- Job: the inner half of every swivel joint in a toy crawler's links, struts and steering rods.
- Sits in a nylon eye, 5 mm thick, with a spherical seat of 6.5 mm.
- One end bears on a flat post with a pilot hole for a 2.6 mm tapping screw. The screw's washer head, 8 mm across, bears on the other end.
- The eye turns freely about the screw, and tips up to 16° each way. It must not touch the washer.
- Worst load: 22 N across the screw, in the upper suspension link, plus knocks.
- Wet, with grit, and never greased again.
- Yearly need: 1.3 million.

Acetal slides well on nylon without grease and takes up hardly any water, so the fit stays free in the wet. At this quantity a mould with many cavities is the cheapest way to a round ball.

The ball is 6.4 mm, with 0.05 mm of play all round in its seat. It is moulded in one with a 4.6 mm neck on each side, 8 mm long overall. The screw clamps the necks to the post, so the eye swivels on the ball and doesn't loosen the screw.

The length comes from the tipping: at 16° the eye's face rises to 2.6 + 4 × tan 16° = 3.75 mm at the washer's rim, and the washer sits at 4 mm. A 2.7 mm bore passes the screw and leaves nearly 1 mm of wall in the neck.

The part in CadQuery (millimetres):

```python
"""Pivot ball. Swivels in an eye, and is clamped by the screw that passes through it"""

import cadquery as cq

BALL_D = 6.4
BALL_L = 8

ball = (
    cq.Workplane("XY")
    .sphere(BALL_D / 2)
    .union(cq.Workplane("XY").cylinder(BALL_L, 4.6 / 2))
    .cut(cq.Workplane("XY").cylinder(2 * BALL_L, 2.7 / 2))
)

result = ball
```
